A small gearmotor tilts a camera cradle through a toothed belt. This part holds the motor on the cradle's floor. Five a year.

Datum: on the floor, below the motor's axis, at the gearhead's front face; x along the shaft, y across; mm.

- Axis at height 36.2. Gearhead 16 mm in diameter and 25 long, with no front threads; a plug stands out from x -20 backwards.
- Shaft 3 mm, ending at x 20. A bearing 3 x 8 x 3 must support its end.
- Pulley 15 mm across between x 0.5 and 16; the belt leaves upward.
- A cradle wall stands at x 21; the floor ends at y 13.
- Floor slots for M4 screws from below at x -2 and 12.5, y -6. Sliding along y tensions the belt.
- Load: 77 N belt pull at x 10.5; 0.44 N m twisting the gearhead.

The 77 N pull acts 10.5 mm out on a 3 mm shaft, so the shaft needs support beyond the pulley as well. The bracket is a fork: one cheek holds the gearhead, the other the end bearing. Both bores must line up, so the fork is milled from one 6061-T6 block and both are made in one set-up.

With no threads in its face, the gearhead has to be clamped. The 8.5 mm cheek is slit to its bore, and one M3 screw closes it. To resist 0.44 N m the grip must give 0.44 / 0.008 = 55 N of friction.

The cheeks stand 17 mm apart and leave the pulley 0.5 and 1 mm. The outer one is 4 mm thick, with a 3 mm deep bearing seat, and its flat side slides along the cradle wall and keeps the bracket square while the belt is tensioned. The 18 mm foot has two M4 threads.

CAD program (build123d, mm):

```python
"""Tilt bracket. A fork that slides along the cradle's upright: one cheek clamps the gearhead, the other carries its shaft's end. Origin on the base, under the motor's axis; the gearhead's front face, the brief's x 0, lies at x 66.5 here."""

from build123d import *

X = Vector(1, 0, 0)
Z = Vector(0, 0, 1)
PITCH = {1.6: 0.35, 2: 0.4, 2.5: 0.45, 3: 0.5, 4: 0.7, 5: 0.8, 6: 1.0}  # ISO metric coarse
CLEAR = {1.6: 1.8, 2: 2.4, 2.5: 2.9, 3: 3.4, 4: 4.5, 5: 5.5, 6: 6.6}  # ISO 273 medium
LEAD_IN, SLIT = 0.5, 1.5
MR83 = (3, 8, 3)
CRADLE_Z = 650
CRADLE_HALF = 95.5
TILT_Z = 724
BASE_T = 10
UPRIGHT_T = 8
TILT_MOTOR_X = 66.5
TILT_MOTOR_Y = 12
TILT_MOTOR_Z = TILT_Z - 27.8
BRACKET_X, BRACKET_SPAN, BRACKET_STEP, BRACKET_CHEEK, BRACKET_PINCH = 58, (-17, 10), 18, 4, -12.5  # across: from the motor's axis
BRACKET_SCREWS = ((64.5, 6), (79, 6))
SMALL_GEARHEAD_D = 16


def place(at, way=Z, x=None):
    """A location whose z points along way."""
    return Plane(origin=at, x_dir=x, z_dir=way).location


def on_z(z, spots):
    return [(x, y, z) for x, y in spots]


def shifted(spots, by):
    return [(a + by[0], b + by[1]) for a, b in spots]


def boss(spots, way, d, length, mode=Mode.ADD):
    with Locations(*[place(p, way) for p in spots]):
        Cylinder(d / 2, length, align=(Align.CENTER, Align.CENTER, Align.MIN), mode=mode)


def block(xs, ys, zs, mode=Mode.ADD):
    with Locations((min(xs), min(ys), min(zs))):
        Box(*(abs(b - a) for a, b in (xs, ys, zs)), align=Align.MIN, mode=mode)


def drill(spots, way, d, depth):
    boss(spots, way, d, depth, Mode.SUBTRACT)


def tap(spots, way, m, depth):
    """A blind thread, drilled three pitches deeper."""
    drill(spots, way, m, depth)
    drill(spots, way, m - PITCH[m], depth + 3 * PITCH[m])


def sink(spots, way, d, depth):
    """A 90 degree countersink at the mouth of a hole of d."""
    with Locations(*[place(p, way) for p in spots]):
        Cone(d / 2 + depth, d / 2, depth, align=(Align.CENTER, Align.CENTER, Align.MIN), mode=Mode.SUBTRACT)


def seat(spots, way, d, depth):
    drill(spots, way, d, depth)
    sink(spots, way, d, LEAD_IN)


BRACKET_AXIS = TILT_MOTOR_Z - CRADLE_Z - BASE_T
BRACKET_END, BRACKET_TOP = CRADLE_HALF - UPRIGHT_T, BRACKET_AXIS + 11
TILT_BEARING_X, TILT_PINCH = BRACKET_END - BRACKET_CHEEK, Vector((BRACKET_X + TILT_MOTOR_X) / 2, BRACKET_PINCH, BRACKET_TOP - 3)

with BuildPart() as bracket:
    block((BRACKET_X, BRACKET_END), BRACKET_SPAN, (0, BRACKET_STEP))
    block((BRACKET_X, TILT_MOTOR_X), BRACKET_SPAN, (0, BRACKET_TOP))
    block((TILT_BEARING_X, BRACKET_END), BRACKET_SPAN, (0, BRACKET_AXIS + 7))
    seat([(BRACKET_X, 0, BRACKET_AXIS)], X, SMALL_GEARHEAD_D, TILT_MOTOR_X - BRACKET_X)
    seat([(TILT_BEARING_X, 0, BRACKET_AXIS)], X, MR83[1], MR83[2])
    drill([(TILT_BEARING_X, 0, BRACKET_AXIS)], X, 6.5, BRACKET_CHEEK)
    block((BRACKET_X, TILT_MOTOR_X), (BRACKET_SPAN[0], 0), (BRACKET_AXIS - SLIT / 2, BRACKET_AXIS + SLIT / 2), Mode.SUBTRACT)
    drill([TILT_PINCH], Z, 6, BRACKET_TOP)
    drill([TILT_PINCH], -Z, CLEAR[3], TILT_PINCH.Z - BRACKET_AXIS)
    tap([(TILT_PINCH.X, TILT_PINCH.Y, BRACKET_AXIS)], -Z, 3, 9)
    tap(on_z(0, shifted(BRACKET_SCREWS, (0, -TILT_MOTOR_Y))), Z, 4, 9)

result = bracket.part
```
